Each end of the pump's fixed ceramic shaft needs a soft seat that keeps motor hum out of the plastic. That makes 200,000 a year, always under water.

The shaft is 2.5 mm thick with a 0.4 mm chamfer, and its last 5 mm go into this part. The part sits in a blind round pocket, 6.5 mm across, and must hold there when the shaft is drawn out for cleaning. A 6 mm washer rests against its open face, 6 mm from the pocket's floor.

When the owner refits the pump cover, the shaft's free end can lie 1.2 mm off centre. It has to find its way in without being seen.

EPDM rubber damps the hum and lasts in water. The body is 6 mm across and 6 mm long, so it hangs free in the 6.5 mm pocket. Only six small ribs touch the wall. They measure 7 mm across and are squeezed by 0.25 mm each. The rubber they displace has somewhere to go, so the bore does not close up or bulge toward the washer. The ribs are cut back at the closed end to lead the bush in.

The bore is 2.3 mm for a 2.5 mm shaft, which grips it, and a 1 mm floor stops its end.

The last 2 mm open into a funnel 5 mm wide. The chamfered tip has a radius of 0.85 mm, so the funnel catches a shaft up to 2.5 − 0.85 = 1.65 mm off centre, more than the 1.2 mm asked.

It is press cured in a simple two-part mould, parted at the open face.

The model, in OpenSCAD:

```openscad
// Bush.

$fn = 96;

RUN = 0.2;
BUSH_D = 6;
BUSH_H = 6;
BUSH_FLOOR = 1;
BUSH_BORE = 2.3;
BUSH_RIBS = 6;
BUSH_RIB_R = 0.5;
BUSH_MOUTH_D = 5;
BUSH_MOUTH_H = 2;
eps = 0.01;

module ribs() {
    for (i = [0 : BUSH_RIBS - 1])
        rotate([0, 0, i * 360 / BUSH_RIBS])
            translate([BUSH_D / 2, 0, 0])
                cylinder(r = BUSH_RIB_R, h = BUSH_H);
}

module lead_in() {
    cylinder(r1 = BUSH_D / 2 + RUN / 2, r2 = BUSH_D / 2 + BUSH_H / 2, h = BUSH_H);
}

// a funnel catches the shaft when its free end lies off centre
module bore_and_mouth() {
    rotate_extrude()
        polygon([
            [0, BUSH_FLOOR],
            [BUSH_BORE / 2, BUSH_FLOOR],
            [BUSH_BORE / 2, BUSH_H - BUSH_MOUTH_H],
            [BUSH_MOUTH_D / 2, BUSH_H],
            [BUSH_MOUTH_D / 2, BUSH_H + eps],
            [0, BUSH_H + eps]
        ]);
}

// Only its ribs touch the pocket's wall, so the rubber has room and does not swell against the washer.
module bush() {
    difference() {
        intersection() {
            union() {
                cylinder(d = BUSH_D, h = BUSH_H);
                ribs();
            }
            lead_in();
        }
        bore_and_mouth();
    }
}

bush();
```
